A ring transformer is clamped round a hollow post, and the spindle of its brush arm turns inside that post. Please design the post; heights are from the underside of the base plate.

The base plate is 4 mm thick with a 24.5 mm hole. An insulating seat with a 36.3 mm bore lies on it up to z = 16 and must be centred. The upper clamp has a 24.5 mm bore and fills z = 102 to 118. Its lower face must stop at 102 however hard it is tightened, because that sets the squeeze of the rubber pads. The pads push clamp and base apart with 1.7 kN.

The 12 mm spindle runs in two flanged bushes, 16 mm outside and 15 mm long. Their flanges seat at z = 132 and z = -14. Two brushes press with 2.3 N each at radius 104, two more at radius 46 on the opposite side. All of it runs in oil at up to 85 °C. Yearly need: 600.

Every feature of this post is round and on one axis, so it is turned from free-cutting steel bar. It stays bare, as it lives in oil.

The body is 36 mm in diameter from z = 4 to 102. Its lower shoulder stands on the base plate and its upper one stops the clamp, so the pads' squeeze depends on a turned length and not on the fitter's torque. The body also centres the seat, with 0.3 mm of play.

Both ends are threaded M24 × 1.5 for nuts. Round the 16 mm bore that leaves a wall of about 3 mm at the thread's root, or 185 mm². The pads' 1,700 N puts 9 MPa on it, before any extra from tightening.

The bore runs right through, so both bush seats are reamed in one pass and line up. The bushes' middles are 131 mm apart. The brushes' tipping moment, 4.6 × (104 - 46) = 267 N mm, then loads each with only 2 N.

The model, in FreeCAD:

```python
"""Centre post."""

import FreeCAD as App
import Part
from FreeCAD import Vector

GASKET_SET = 4
RING_H = 80
WIRE_IN = 4.5
FORM_LAND = 2.5
BASE_T = 4
SEAT_T = 4
SPIGOT_H = 8
LAND_H = RING_H + 2 * (FORM_LAND + WIRE_IN)
RING_Z = BASE_T + SEAT_T + GASKET_SET + LAND_H / 2
COIL_CLAMP_Z = RING_Z + LAND_H / 2 + GASKET_SET
POST_D, POST_THREAD, POST_FOOT, POST_SHOULDER, POST_TOP = 36, 24, -14, round(COIL_CLAMP_Z - SPIGOT_H), 132
BUSH_OD = 16


def spin(*points):
    """Revolves the section through (r, z) about z."""
    corners = [Vector(r, 0, z) for r, z in points]
    section = Part.Face(Part.makePolygon(corners + corners[:1]))
    return section.revolve(Vector(0, 0, 0), Vector(0, 0, 1), 360)


bore, thread, body = BUSH_OD / 2, POST_THREAD / 2, POST_D / 2
post = spin((bore, POST_FOOT + 0.5), (bore + 0.5, POST_FOOT), (thread - 1, POST_FOOT), (thread, POST_FOOT + 1), (thread, BASE_T), (body, BASE_T),
            (body, POST_SHOULDER), (thread, POST_SHOULDER), (thread, POST_TOP - 1), (thread - 1, POST_TOP), (bore + 0.5, POST_TOP), (bore, POST_TOP - 0.5))

result = post
Part.show(result)
```
